We need the plate that closes the connector box at the back of a robot's base and carries everything that plugs in there. 300 a year; coolant mist outside, dry box inside.

Datum is the middle of the box's opening, seen from outside, x to the right and y up. The opening is 204 × 80 mm in an end face of 230 × 118 mm. Eight M5 threads sit at x ±36 and ±106, y ±48, under a flat gasket.

The plate carries:
- power socket at (−42, 16): body 85 × 34 mm, four M4 screws on 103 × 32 mm
- signal socket at (50, 13): barrel 36 mm, four M4 screws on a 40 mm square
- battery holder, M20, at (86, −22)
- air union, M12, at (−20, −26)
- M5 earth screw at (18, −26), which needs bare metal under its wire's lug, inside the box

Plugs are pushed and pulled by hand. We want no loose nuts behind the two sockets.

The plate has to seal a box, hold two sockets without nuts and give a good earth. I make it of 3 mm steel sheet, 228 × 110 mm with 6 mm corners, which covers the gasket and stays inside the end face.

Laser cutting suits an outline with this many openings and needs no tool. The power socket gets a window of 86 × 35 mm. The round fittings get 0.4 mm over their size: 36.4, 20.4 and 12.4 mm.

The thickness comes from the sockets. Their eight M4 screws go into threads in the plate itself, and 3 mm gives 3 / 0.7 = 4 turns, enough for hand forces. These threads are drilled and tapped in a jig after cutting. The M5 holes are 5.5 mm.

The plate is painted against the mist, with the eight M4 threads plugged, as paint in them would jam the screws. The earth point is masked on the inner face only, 12 mm across, so that the lug and its toothed washer meet steel and no bare steel lies in the mist.

The part in build123d (millimetres):

```python
"""Connector plate."""

import math
from collections import namedtuple
from build123d import *

X, Y, Z, O = Vector(1, 0, 0), Vector(0, 1, 0), Vector(0, 0, 1), Vector(0, 0, 0)
PITCH = {3: 0.5, 4: 0.7, 5: 0.8, 6: 1, 8: 1.25, 10: 1.5, 12: 1.75}
TAP_DRILL = {3: 2.5, 4: 3.3, 5: 4.2, 6: 5, 8: 6.8, 10: 8.5, 12: 10.2}
CLEAR = {3: 3.4, 4: 4.5, 5: 5.5, 6: 6.6, 8: 9, 10: 11, 12: 13.5}
POINT = 140  # carbide drills
BOX_REAR = 252
BOX_MIDDLE = 73
PLATE_SIZE = (228, 110)
PLATE_THICK = 3
POWER_SOCKET_AT = (-42, 16)
SIGNAL_SOCKET_AT = (50, 13)
CELL_AT = (86, -22)
AIR_INLET_AT = (-20, -26)
EARTH_AT = (18, -26)
POWER_HOLES = (103, 32)
POWER_WINDOW = (86, 35)
SIGNAL_HOLES = (40, 40)
SIGNAL_BARREL = 36
HOLDER_THREAD = 20
UNION_THREAD = 12
EARTH_STUD = 5


def plane(at, way, across=None):
    return Plane(Vector(at), x_dir=across or (X if abs(way.X) < 0.5 else Y), z_dir=way)


def place(at, way=Z, turn=0, across=None):
    return plane(at, way, across).location * Rot(0, 0, turn)


def corners(at, way, width, height):
    return [plane(at, way).from_local_coords((u * width / 2, v * height / 2)) for u, v in ((1, 1), (-1, 1), (-1, -1), (1, -1))]


def polygon(points, on=Plane.XY):
    """A sketch through points; a third number rounds that corner."""
    with BuildSketch(on) as sketch:
        with BuildLine():
            Polyline(*[p[:2] for p in points], close=True)
        make_face()
        for u, v, r in [p for p in points if len(p) > 2]:
            fillet(sketch.vertices().sort_by_distance((u, v, 0))[0], r)
    return sketch.sketch


def tangents(circles):
    """The straight runs of a band laid anticlockwise round circles (x, y, r); a negative r is a hollow."""
    runs = []
    for (x0, y0, r0), (x1, y1, r1) in zip(circles, circles[1:] + circles[:1]):
        out = math.atan2(y1 - y0, x1 - x0) - math.acos((r0 - r1) / math.hypot(x1 - x0, y1 - y0))
        runs.append(((x0 + r0 * math.cos(out), y0 + r0 * math.sin(out)), (x1 + r1 * math.cos(out), y1 + r1 * math.sin(out))))
    return runs


def band(circles, on=Plane.XY, grow=0):
    """The sketch inside that band."""
    runs = tangents([(x, y, r + grow) for x, y, r in circles])
    with BuildSketch(on) as sketch:
        with BuildLine():
            for (a, b), (c, _) in zip(runs, runs[1:] + runs[:1]):
                Line(a, b)
                TangentArc(b, c, tangent=Vector(b) - Vector(a))
        make_face()
    return sketch.sketch


def frame(x0, x1, y0, y1, r):
    """The corner circles of a rounded rectangle."""
    return [(x1 - r, y0 + r, r), (x1 - r, y1 - r, r), (x0 + r, y1 - r, r), (x0 + r, y0 + r, r)]


def spin(profile, at=O, way=Z, mode=Mode.ADD):
    """Revolves a profile of (radius, height) about the axis through at."""
    axis = plane(at, way)
    revolve(polygon(profile, Plane(axis.origin, x_dir=axis.x_dir, z_dir=-axis.y_dir)), Axis(at, way), mode=mode)


Holes = namedtuple("Holes", "kind points way d depth through pitch sink sunk", defaults=(False, 0, 0, 0))


def tapped(points, way, size, depth, through=False, pitch=0):
    return Holes("tap", points, way, size, depth, through, pitch or PITCH[size])


def first_drill(holes):
    """Diameter and full depth of the drill that opens these holes."""
    if holes.kind == "tap":
        return TAP_DRILL[holes.d] if holes.pitch == PITCH.get(holes.d) else holes.d - holes.pitch, holes.depth + (0 if holes.through else math.ceil(2.5 * holes.pitch))
    if holes.kind == "ream":
        return round(holes.d - (0.2 if holes.d <= 13 else 0.5), 1), holes.depth + (0 if holes.through else 1.5)
    return holes.d, holes.depth


def drill(*patterns):
    for holes in patterns:
        d, depth = first_drill(holes)
        point = 0 if holes.through or holes.kind == "spot" else d / 2 / math.tan(math.radians(POINT / 2))
        mouth = [(holes.sink / 2, 0), (holes.sink / 2, -holes.sunk), (holes.d / 2, -holes.sunk)] if holes.sink else [(holes.d / 2, 0)]
        floor = [(d / 2, -holes.depth), (d / 2, -depth)] if depth > holes.depth else []
        with BuildPart() as tool:
            spin([(0, 0), *mouth, (holes.d / 2, -holes.depth), *floor, (0, -depth - point)])
        with Locations(*[place(p, holes.way) for p in holes.points]):
            add(tool.part, mode=Mode.SUBTRACT)


PLATE_SCREWS = [Vector(BOX_REAR, y, BOX_MIDDLE + z) for y in (-106, -36, 36, 106) for z in (-48, 48)]


def centred(size, r, u=0, v=0):
    return frame(u - size[0] / 2, u + size[0] / 2, v - size[1] / 2, v + size[1] / 2, r)


Blank = namedtuple("Blank", "outline holes windows thick")
PLATE_OUTLINE = frame(-PLATE_SIZE[0] / 2, PLATE_SIZE[0] / 2, -PLATE_SIZE[1] / 2, PLATE_SIZE[1] / 2, 6)
PLATE_HOLES = [(p.Y, p.Z - BOX_MIDDLE, CLEAR[5]) for p in PLATE_SCREWS]
SOCKET_THREADS = tapped([p for at, holes in ((POWER_SOCKET_AT, POWER_HOLES), (SIGNAL_SOCKET_AT, SIGNAL_HOLES)) for p in corners(Vector(*at, PLATE_THICK), Z, *holes)], Z, 4, PLATE_THICK, True)
CONNECTOR_PLATE = Blank(PLATE_OUTLINE, [*PLATE_HOLES, (*EARTH_AT, CLEAR[EARTH_STUD]), *[(*at, d + 0.4) for at, d in ((SIGNAL_SOCKET_AT, SIGNAL_BARREL), (CELL_AT, HOLDER_THREAD), (AIR_INLET_AT, UNION_THREAD))]],
                        [centred(POWER_WINDOW, 3, *POWER_SOCKET_AT)], PLATE_THICK)


def make_sheet(blank, *holes):
    with BuildPart() as sheet:
        with BuildSketch():
            if len(blank.outline) == 1:
                Circle(blank.outline[0][2])
            else:
                add(band(blank.outline))
            for x, y, d in blank.holes:
                with Locations((x, y)):
                    Circle(d / 2, mode=Mode.SUBTRACT)
            for window in blank.windows:
                add(band(window), mode=Mode.SUBTRACT)
        extrude(amount=blank.thick)
        drill(*holes)
    return sheet.part


result = make_sheet(CONNECTOR_PLATE, SOCKET_THREADS)
```
